A tall plastic torso needs its back wall tied to the frame's shoulder plate, once on each side. From the cabinet's axis and the plate's top face: an M4 thread sits in the plate 40 mm back, the plate ends at 58 mm with a lip folded 20 mm down, and the wall's inner face is at 152 mm, with a hole for an M4 screw 88 mm below the plate's top. The screw in the plate is driven from above through the neck opening. Both screws have washers of 12 x 1.6 mm under their heads. A knock on the back pushes forward with 25 N at each tie, and the moulded wall varies by some tenths of a millimetre. 600 a year.

The load has to pass from a level face to an upright one, round a folded lip. A strip of 2 mm aluminium, 22 mm wide, does it with two bends. Its foot lies on the plate and runs to 62 mm, past the lip; then it slopes down at 40 degrees to a leg flat on the wall.

That slope runs nearly along the line between the two screws, so the strip works mostly as a strut. The 25 N push becomes 32 N along that line. The knee lies 14 mm off it, which bends the strip with about 30 MPa.

Both holes are 5.5 mm on M4 screws and take up 0.75 mm each way for the moulding's variation. Laser cutting and a press brake suit such a small flat blank.

The part in CadQuery (millimetres):

```python
"""Shell bracket. A foot on the shoulder plate, a slope, and a leg on the inside of the torso's back wall."""

import math
import cadquery as cq

TORSO_WALL = 4
BACK_X = 156  # outer face of the torso's flat back wall
SPACER_Z = (382, 660)
FRAME_T = 2
SHOULDER_T = 3
SHEET_CORNER = 3
BEND_R = {FRAME_T: 2, SHOULDER_T: 4}
UPRIGHT_Z1 = 745
FLANGE_Z0 = UPRIGHT_Z1 + SHOULDER_T
BRACKET_W, BRACKET_X, BRACKET_SLOPE, BRACKET_EDGE = 22, (31, 40, 62), 40, 12  # two stays from the shoulder plate to the back wall: x of the foot's end, screw and knee
SHELL_HOLE = 5.5  # wide on the M4 screws of the torso, which are tightened to 0.5 N m


def tan(degrees):
    return math.tan(math.radians(degrees))


def bends(*corners):
    """Selects the edges across the sheet at the given (x, z) corners."""
    first, second = (cq.selectors.NearestToPointSelector((x, 0, z)) for x, z in corners)
    return first + second


BRACKET_BACK = BACK_X - TORSO_WALL - FRAME_T
BRACKET_DROP = (BRACKET_BACK - BRACKET_X[2]) * tan(BRACKET_SLOPE)
BRACKET_EYE = FLANGE_Z0 - SPACER_Z[1]

(tip, screw_x, knee), t, r, low = BRACKET_X, FRAME_T, BEND_R[FRAME_T], -BRACKET_EYE - BRACKET_EDGE
inner = [(knee, 0), (BRACKET_BACK, -BRACKET_DROP)]
outer = [(BRACKET_BACK + t, t * tan(45 - BRACKET_SLOPE / 2) - BRACKET_DROP), (knee + t * tan(BRACKET_SLOPE / 2), t)]

bracket = (
    cq.Workplane("XZ")
    .polyline([(tip, 0), *inner, (BRACKET_BACK, low), (BRACKET_BACK + t, low), *outer, (tip, t)])
    .close()
    .extrude(BRACKET_W / 2, both=True)
    .edges(bends(*inner)).fillet(r)
    .edges(bends(*outer)).fillet(r + t)
    .edges("(|Z and <X) or (|X and <Z)").fillet(SHEET_CORNER)
)

foot_hole = cq.Workplane("XY", origin=(screw_x, 0, 0)).circle(SHELL_HOLE / 2).extrude(2 * t, both=True)
leg_hole = cq.Workplane("YZ", origin=(BRACKET_BACK, 0, -BRACKET_EYE)).circle(SHELL_HOLE / 2).extrude(2 * t, both=True)

result = bracket.cut(foot_hole).cut(leg_hole)
```
